- Bridges a linear guide on a swivelling carrier, gives a light spring plunger something to push on, and carries a cable holder.
- Datum: the carrier's flat face, on the swivel axis.
- Carrier: 18 mm along the rail, 33 mm across, with M3 threads 11 × 27 mm apart and 3.5 mm deep.
- Carriage: 20 mm wide, 8 mm high. A 9 mm wide bar slides over it, up to 17.5 mm high.
- On the tail side a stud and nut, 23 mm high, slide in to 22 mm from the axis.
- The plunger's 2 mm rod moves along the rail, 29.5 mm above the datum. It must be met 29.5 mm from the axis on the tail side, with up to 1.5 N.
- Cable holder: needs a flat 32.5 mm up, with two M3 threads 8 mm apart along the rail, 5.5 mm off its centre.
- A cover lies 45.5 mm up. Annual need 1,000.

Loads are small, but the part swings at every cycle, so it is milled from light 6061.

It is a bridge with the carrier's own 18 × 33 mm outline. A 21 mm wide tunnel clears the carriage by 0.5 mm each side, and its roof at 21.5 mm passes 4 mm over the sliding bar. That leaves two 6 mm legs with room for the screw holes.

A nose 12 mm wide reaches out to the plunger. It is only 7 mm thick, with its underside 25.5 mm up, so the stud passes 2.5 mm beneath it. Fillets of 6.5 mm lead it into the body.

The middle stands up as a 20 mm wide ridge to 32.5 mm, where the cable holder sits. Beside it the screw seats lie 6 mm lower, so 3 mm screw heads stay below the holder. M3 × 30 screws from there end flush with the carrier's underside.

CAD program (OpenSCAD, mm):

```openscad
/*
Top plate. Bridges the guide; its nose meets the centre plunger.

The carrier's flat face lies at Z = 32.5, so heights above it are Z less 32.5. The origin is on the swivel axis, X runs along the rail, and the tail side is -X.
*/

$fn = 96;
eps = 0.01;

CLEAR = 3.4;  // M3 clearance hole
PITCH = 0.5;  // M3
PLATFORM_L = 18;
PLATFORM_W = 33;
PLATFORM_CORNER = 3;
RAIL_FACE = 42.5;
GUIDE_H = 10;
TOP_FRONT = 65;
TOP_SEAT = 59;
TOP_ROOF = 54;
TOP_TUNNEL = 21;
TOP_RIDGE = 20;
TOP_NOSE = -29.5;
TOP_NOSE_W = 12;
TOP_NOSE_T = 7;
TOP_NOSE_ROOT = 6.5;
TOP_SCREWS = [11, 27];
HOLDER_Y = -5.5;
HOLDER_SCREWS = [-4, 4];
HOLDER_TAP = 6;
CARRIAGE_FACE = RAIL_FACE - GUIDE_H;

module block(xs, ys, zs) {
    translate([xs[0], ys[0], zs[0]])
        cube([xs[1] - xs[0], ys[1] - ys[0], zs[1] - zs[0]]);
}

// A blind thread down from the origin, drilled three pitches deeper;
// it ends in the drill's point.
module tapped(size, depth, pitch) {
    drill = size - pitch;
    end = depth + 3 * pitch;
    rotate_extrude()
        polygon([
            [0, eps], [0, -end - 0.3 * drill], [drill / 2, -end],
            [drill / 2, -depth], [size / 2, -depth], [size / 2, eps]
        ]);
}

module platform_plan() {
    offset(r = PLATFORM_CORNER)
        square([PLATFORM_L - 2 * PLATFORM_CORNER, PLATFORM_W - 2 * PLATFORM_CORNER], center = true);
}

// The nose runs into the platform, with a fillet on each side of its root.
module nose_plan() {
    root_x = -PLATFORM_L / 2 - TOP_NOSE_ROOT;
    root_y = TOP_NOSE_W / 2 + TOP_NOSE_ROOT;
    translate([TOP_NOSE, -TOP_NOSE_W / 2])
        square([-TOP_NOSE, TOP_NOSE_W]);
    difference() {
        translate([root_x, -root_y])
            square([-root_x, 2 * root_y]);
        for (way = [-1, 1])
            translate([root_x, way * root_y])
                circle(TOP_NOSE_ROOT);
    }
}

difference() {
    union() {
        translate([0, 0, CARRIAGE_FACE])
            linear_extrude(TOP_FRONT - CARRIAGE_FACE)
                platform_plan();
        translate([0, 0, TOP_FRONT - TOP_NOSE_T])
            linear_extrude(TOP_NOSE_T)
                nose_plan();
    }

    // Tunnel for the guide
    block([-PLATFORM_L / 2 - eps, PLATFORM_L / 2 + eps],
          [-TOP_TUNNEL / 2, TOP_TUNNEL / 2],
          [CARRIAGE_FACE - eps, TOP_ROOF]);

    // Screw seats on both sides of the ridge
    for (way = [0, 1])
        mirror([0, way, 0])
            block([TOP_NOSE, PLATFORM_L / 2 + eps],
                  [TOP_RIDGE / 2, PLATFORM_W],
                  [TOP_SEAT, TOP_FRONT + eps]);

    for (i = [-1, 1], j = [-1, 1])
        translate([i * TOP_SCREWS[0] / 2, j * TOP_SCREWS[1] / 2, CARRIAGE_FACE - eps])
            cylinder(d = CLEAR, h = TOP_FRONT - CARRIAGE_FACE + 2 * eps);

    for (x = HOLDER_SCREWS)
        translate([x, HOLDER_Y, TOP_FRONT])
            tapped(3, HOLDER_TAP, PITCH);
}
```
